- Closes the light window under a drone's front arm, spreads the light and carries the light board.
- Datum: x runs inward from the motor's axis, z up from the joint between the arm's shells.
- Window: a round-ended slot from x = 42 to 100 mm, 15 mm wide, through a 1.5 mm PC-ABS wall.
- The arm's outside there, as half width and depth below the joint: 12.8 and 8.3 mm at x = 42; 14.3 and 11.6 at 66; 17.5 and 17.3 at 105. The lens must lie flush with it.
- Light board: 48 × 8 × 1 mm, centred at x = 71, underside at z = −2. It has two 1.8 mm holes 42 mm apart.
- Fitted from inside the arm. Sees sun, grass and rotor vibration; no other load.
- 8,000 a year.

The lens must pass light, survive knocks and follow a curved arm, so it is moulded in diffusing polycarbonate. 8,000 a year supports the tool.

Its face continues the arm's surface and fills the window with 0.15 mm of gap all round. Behind the wall a flange reaches 1.6 mm past the window's edge. That is the glue land, and it stops the lens from falling out through the window. The flange is about 1.1 mm thick and leaves 0.04 mm for glue; in the window the lens is 2.6 mm thick.

Two pegs rise from the inside at x = 50 and 92. Their 2.8 mm shoulders end at z = −2 and set the board's height. Pins of 1.5 mm go on through the 1.8 mm holes and stand 0.6 mm above the board, which is then glued. The pegs widen toward their roots, so they leave the mould.

The part in FreeCAD (millimetres):

```python
"""Short lower lens."""

import math
import FreeCAD as App
import Part
from FreeCAD import Vector

WALL, DRAFT = 1.5, 1.5
POD_R = 25.5
POD_H = 7
ARM_ROWS = [(16, 20.2, 7, 7), (21, 17.4, 7.1, 7.1), (27, 15, 7.4, 7.3), (34, 13.4, 8, 7.7), (42, 12.8, 8.9, 8.3), (52, 13.2, 10.2, 9.6), (66, 14.3, 11.9, 11.6),
            (84, 15.8, 13.9, 14.3), (105, 17.5, 15.9, 17.3), (130, 19.4, 17.8, 20.6), (160, 21.3, 19.4, 24), (195, 22.6, 20.6, 26.6), (236, 23, 21, 27.4), (284, 21, 17, 24)]
LENS = {"front": (42, 100), "side": (48, 119), "rear": (48, 119)}
LENS_W, LENS_FLANGE, LENS_T = 15, 1.6, 1.1
STRIP_HOLES = 42
STRIP_Z = -2


def peg(x, y, z0, z1, d, taper=0.5):
    """A round of diameter d at z0 that narrows toward z1 by its draft."""
    slim = d / 2 - abs(z1 - z0) * math.tan(math.radians(taper))
    base, way = Vector(x, y, z0), Vector(0, 0, z1 - z0)
    if taper:
        return Part.makeCone(d / 2, slim, abs(z1 - z0), base, way)
    return Part.makeCylinder(d / 2, abs(z1 - z0), base, way)


def oval(start, end, width, z0, z1):
    """A slot-shaped prism along x, from z0 to z1."""
    r = width / 2
    a, b = start + r, end - r
    outline = Part.Wire([
        Part.LineSegment(Vector(a, -r, z0), Vector(b, -r, z0)).toShape(),
        Part.Arc(Vector(b, -r, z0), Vector(end, 0, z0), Vector(b, r, z0)).toShape(),
        Part.LineSegment(Vector(b, r, z0), Vector(a, r, z0)).toShape(),
        Part.Arc(Vector(a, r, z0), Vector(start, 0, z0), Vector(a, -r, z0)).toShape(),
    ])
    return Part.Face(outline).extrude(Vector(0, 0, z1 - z0))


def spline(points, first, last):
    """A cubic spline through evenly timed points, with these end derivatives."""
    n = len(points) - 1
    slopes = [first] + [Vector(0, 0, 0)] * (n - 1) + [last]
    for _ in range(40):
        for i in range(1, n):
            slopes[i] = ((points[i + 1] - points[i - 1]) * 3 - slopes[i - 1] - slopes[i + 1]) * 0.25
    poles = [points[0], points[0] + first * (1 / 3)]
    for i in range(1, n):
        poles.append(points[i] * 2 - points[i + 1] + (slopes[i] * 2 + slopes[i + 1]) * (1 / 3))
    poles += [points[n] - last * (1 / 3), points[n]]
    curve = Part.BSplineCurve()
    curve.buildFromPolesMultsKnots(poles, [4] + [1] * (n - 1) + [4], [float(k) for k in range(n + 1)], False, 3)
    return curve.toShape()


def crown(x, half, high, across, upward):
    """Half a section at x, standing on the seam: a superellipse with these two powers, which leans in by the draft."""
    lean = min(math.tan(math.radians(DRAFT)) * 1.5 * abs(high), 0.3 * half)
    fine = []
    for k in range(201):
        u = math.copysign(abs(math.cos(k * math.pi / 200)) ** (2 / across), 100 - k)
        v = math.sin(k * math.pi / 200) ** (2 / upward) if 0 < k < 200 else 0
        fine.append(Vector(x, (half - lean * v) * u, high * v))
    run, count = [0.0], 12
    for a, b in zip(fine, fine[1:]):
        run.append(run[-1] + (b - a).Length)
    points = [fine[0]]
    for k in range(1, count):
        s = run[-1] * k / count
        i = sum(r <= s for r in run) - 1
        points.append(fine[i] + (fine[i + 1] - fine[i]) * ((s - run[i]) / (run[i + 1] - run[i])))
    points.append(fine[-1])
    first, last = [Vector(0, -lean, way * high).normalize() * (run[-1] / count) for way in (1, -1)]
    return Part.Wire([spline(points, first, last), Part.LineSegment(fine[-1], fine[0]).toShape()])


def inset(rows, wall):
    """Rows (station, sizes ...) moved in by a wall, square to their slope."""
    near = [(rows[max(k - 1, 0)], rows[min(k + 1, len(rows) - 1)]) for k in range(len(rows))]
    return [(r[0], *(r[i] - wall * math.hypot(1, (b[i] - a[i]) / (b[0] - a[0])) for i in range(1, len(r)))) for r, (a, b) in zip(rows, near)]


def arm_skin(side, wall=0.0):
    """The longest arm with its pod, above (1) or below (-1) the seam, along x from the motor; with a wall, the room inside."""
    r, h = POD_R - wall, POD_H - wall
    sections = []
    for turn in (176, 171, 164, 155, 144, 131, 117, 103, 89, 75, 62):
        c, s = math.cos(math.radians(turn)), math.sin(math.radians(turn))
        sections.append(crown(r * c, r * s, side * h * (1 - c ** 6) ** (1 / 2.1), 2 + 4 * s ** 1.2, 2.1))
    for x, half, up, down in inset(ARM_ROWS, wall):
        sections.append(crown(x, half, up if side > 0 else -down, 2.4 + 2.6 * math.exp((16 - x) / 12), 2.1))
    return Part.makeLoft(sections, True, False, False, 8)


def strip_pegs(name):
    return [sum(LENS[name]) / 2 + way * STRIP_HOLES / 2 for way in (1, -1)]


name = "front"
side = -1

start, end = LENS[name]
piece = arm_skin(side).common(oval(start + 0.15, end - 0.15, LENS_W - 0.3, side * 2, side * 30))
flange = arm_skin(side, WALL + 0.04).common(oval(start - LENS_FLANGE, end + LENS_FLANGE, LENS_W + 2 * LENS_FLANGE, side * 1, side * 30))
piece = piece.fuse(flange).removeSplitter()
piece = piece.cut(arm_skin(side, WALL + LENS_T))

room = arm_skin(side, WALL)
posts = [room.common(peg(x, 0, STRIP_Z, -25, 2.8, -0.5)) for x in strip_pegs(name)]
piece = piece.multiFuse(posts).removeSplitter()
pins = [peg(x, 0, STRIP_Z, STRIP_Z + 1.6, 1.5, 0) for x in strip_pegs(name)]
piece = piece.multiFuse(pins).removeSplitter()

result = piece
Part.show(result)
```
